This part spans the bay above one sprung drive wheel of a factory vehicle. It holds the top of the suspension and screens the wheel from the electronics.

Datum: x along the vehicle from the wheel's axis, y across from the middle (this wheel is at −y), z from the floor.

- Two 16 mm rods, threaded M8 on top, end at z 185, at x ±128, y −113. A spring round each pushes up with 172 N at most.
- An M8 stud at x 0, y −113 slides freely through; its nut can land on top, and a 24 mm rubber buffer round it bears on the underside when the wheel is fully up.
- Steel walls to join: x ±150 and y −235.5. The last has a service opening at x ±95, z 62 to 212, covered outside by a panel at y −238.5.
- Wheel: y −154 to −194, rising to z 160. Suspension arm: from y −90 outward, rising to z 151.
- Electronics tray: edge at y −80, top at z 142.
- M3 fixings on top at (−138, −150), (−68, −150), and at x 25 and 105 with y −126 and −190. No nuts may hang over the wheel.
- 240 a year.

The seat has to close off the wheel as well as take the springs, so one folded sheet does both. It is 3 mm S235, laser-cut, bent once and welded to the three steel walls. On the outer wall the weld is only 55 mm long at each end, beside the service opening. Between them a 3 mm slit stays open to the panel, as wide as the gap along the tray: the seat screens the wheel but doesn't seal it off.

The flat top is 300 by 152.5 mm with its underside at z 185, where the rods end. The springs push only 22 mm from the cross walls, close to the welds. The stud's nut and the buffer load the plate at mid-span, 150 mm from those walls, and there the turned-down edge works as a beam. Under 1000 N, half the weight of the laden vehicle (205 kg), that edge alone, 3 by 45 mm on a 300 mm span with free ends, is stressed to 75 000 / 1012 = 74 MPa, against a yield point of 235. The buffer stands 27 mm outside that edge, so the plate between them bends too. The two springs take 344 N of the 1000, and the buffer's 656 N, spread over some 78 mm of plate, stress it to 656 × 27 / 117 = 151 MPa. The flat top's underside clears the risen wheel by 25 mm.

The inner edge turns down 45 mm, to z 143, just above the tray. It lies between y −83 and −86, which leaves 3 mm to the tray and 4 mm to the moving arm.

Two 9 mm holes take M8 screws that draw the rods up against the plate. A 10 mm hole lets the stud slide. The six M3 holes are tapped straight into the sheet, so no nut can drop on the wheel.

The part in CadQuery (millimetres):

```python
"""Spring seat. Spans the drive bay over one wheel: it takes the springs and the rods, and shuts the wheel off from the boards and the cables."""

import cadquery as cq

HALF_WIDTH = 240
SKIN_T = 1.5
PLATE_T = 3
WALL_OUT = HALF_WIDTH - SKIN_T
WALL_IN = WALL_OUT - PLATE_T
BAY_X = 150
WHEEL_D = 150
AXLE_Z = WHEEL_D / 2
CASE_AT = 90
CASE_T = 46
GUIDE_X = 128
GUIDE_Y = CASE_AT + CASE_T / 2
BOSS_Y = (-30, 48)
KEEPER = (34, 44, 2)
SPRING_FITTED = 60
SPRING_Z = AXLE_Z + BOSS_Y[1] + KEEPER[2]
SEAT_Z = SPRING_Z + SPRING_FITTED
SEAT_TOP = SEAT_Z + PLATE_T
SEAT_EDGE, SEAT_SKIRT = 83, 143
DROOP_HOLE = 10
FOOT_L = 10
CONVERTER = (60, 40, 22)
SEAT_MODULE_AT = (-103, -150)
BRIDGE, BRIDGES_AT = (54, 12, 7.5), [(x, -158) for x in (25, 105)]      # the room under a cable bridge
BRIDGE_SCREWS = [(x, y + s * (BRIDGE[0] + FOOT_L) / 2) for x, y in BRIDGES_AT for s in (-1, 1)]
CLEAR = {3: 3.4, 4: 4.5, 5: 5.5, 6: 6.6, 8: 9}


def tabs(size, at=(0, 0)):
    """The two screw holes of a bought module."""
    return [(at[0] + s * (size[0] + FOOT_L) / 2, at[1]) for s in (-1, 1)]


SEAT_SCREWS = tabs(CONVERTER, SEAT_MODULE_AT) + BRIDGE_SCREWS

BEND_IN = PLATE_T
BEND_OUT = BEND_IN + PLATE_T

seat = (
    cq.Workplane("YZ")
    .moveTo(-SEAT_EDGE, SEAT_SKIRT)
    .lineTo(-SEAT_EDGE, SEAT_TOP - BEND_OUT)
    .tangentArcPoint((-BEND_OUT, BEND_OUT))
    .lineTo(-WALL_IN, SEAT_TOP)
    .lineTo(-WALL_IN, SEAT_Z)
    .lineTo(-SEAT_EDGE - BEND_OUT, SEAT_Z)
    .tangentArcPoint((BEND_IN, -BEND_IN))
    .lineTo(-SEAT_EDGE - PLATE_T, SEAT_SKIRT)
    .close()
    .extrude(BAY_X, both=True)
)

seat = (
    seat.copyWorkplane(cq.Workplane("XY", origin=(0, 0, SEAT_TOP)))
    .pushPoints([(s * GUIDE_X, -GUIDE_Y) for s in (-1, 1)])
    .hole(CLEAR[8], PLATE_T)
    .pushPoints([(0, -GUIDE_Y)])
    .hole(DROOP_HOLE, PLATE_T)
    .pushPoints(SEAT_SCREWS)
    .hole(3, PLATE_T)
)

result = seat
```
